The dust bin of a robot vacuum has a hinged lid, and this part seals the 1 mm gap between the two. From the bin's left-right middle and its rear edge, the rim is 161.4 mm wide and 72.4 mm deep, with 5.7 mm corners. A skirt under the lid, 156.2 mm wide, dips into the dust room from 15 to 69.8 mm ahead of the rear edge. Behind it stands the filter, from 4.7 to 12.7 mm ahead of the edge, whose top is level with the rim. Suction in the bin is up to 20 kPa, and a latch of about 3 N must close the lid by hand. Dust is fine and dry; 60,000 robots are built a year.

Air must not leak in at the rim, and dust must not slip over the top of the filter. One flat frame does both. Its outline follows the rim. The opening is 156.6 mm wide and clears the lid's skirt by 0.2 mm all round.

The opening ends ahead of the filter, so the rear strip is 14.8 mm wide and also presses on the filter's top. The other three sides are 2.4 mm wide: they cover the 2.3 mm that the bin's wall and flange offer, and stand 0.1 mm over the inner edge.

Soft foam, 1.5 mm thick, is squeezed to 1 mm. A third is enough to take up a moulded lid's unevenness, while a light latch can still close it. Suction then pulls the lid down harder. The foam is self-adhesive and stays on the lid, out of the dust when the bin is tipped out. A steel-rule die cuts the whole frame in one stroke, with no joint that could leak.

The part in build123d (millimetres):

```python
"""Lid gasket. x = 0 is the bin's middle; the rim's rear edge lies at y = -0.3, and the front is toward -y."""

from build123d import *

THIN = 1.6
DRAFT = 0.6
WELL = (-81, 81, -73, 0)
BIN_FLANGE = 0.7
FILTER = (-76, 76, -13, -5)
LID_GASKET = 1.5


def grown(box, by):
    return box[0] - by, box[1] + by, box[2] - by, box[3] + by


def rect(x0, x1, y0, y1, r=0):
    with BuildSketch() as sketch:
        with Locations(((x0 + x1) / 2, (y0 + y1) / 2)):
            RectangleRounded(abs(x1 - x0), abs(y1 - y0), r) if r else Rectangle(abs(x1 - x0), abs(y1 - y0))
    return sketch.sketch


def pad(sketch, z0, z1, draft=DRAFT, mode=Mode.ADD, on=Plane.XY):
    """Extrudes a sketch from z0 to z1 above the plane; with draft it narrows toward z1."""
    prisms = extrude(sketch.faces(), amount=abs(z1 - z0), dir=(0, 0, 1), mode=Mode.PRIVATE, clean=False).solids()
    if draft:
        prisms = [p.draft(p.faces().sort_by(Axis.Z)[1:-1], Plane.XY, draft) for p in prisms]
    prism = Part([on.offset(z0) * (p if z1 > z0 else p.mirror(Plane.XY)) for p in prisms])
    return prism if mode == Mode.PRIVATE else add(prism, mode=mode, clean=False)


def plate(sketch, z0, z1, **how):
    return pad(sketch, z0, z1, 0, **how)


BIN = grown(WELL, -1)
BIN_TOP = grown(BIN, BIN_FLANGE)


def dust_room(inset):
    """The bin's mouth, less the filter's chamber."""
    x0, x1, y0, _ = grown(BIN, -THIN - inset)
    return x0, x1, y0, FILTER[2] - 2 - inset


with BuildPart() as gasket:
    plate(rect(*BIN_TOP, 5 + BIN_FLANGE) - rect(*dust_room(0.1), 3.3), 0, LID_GASKET)

result = gasket.part
```
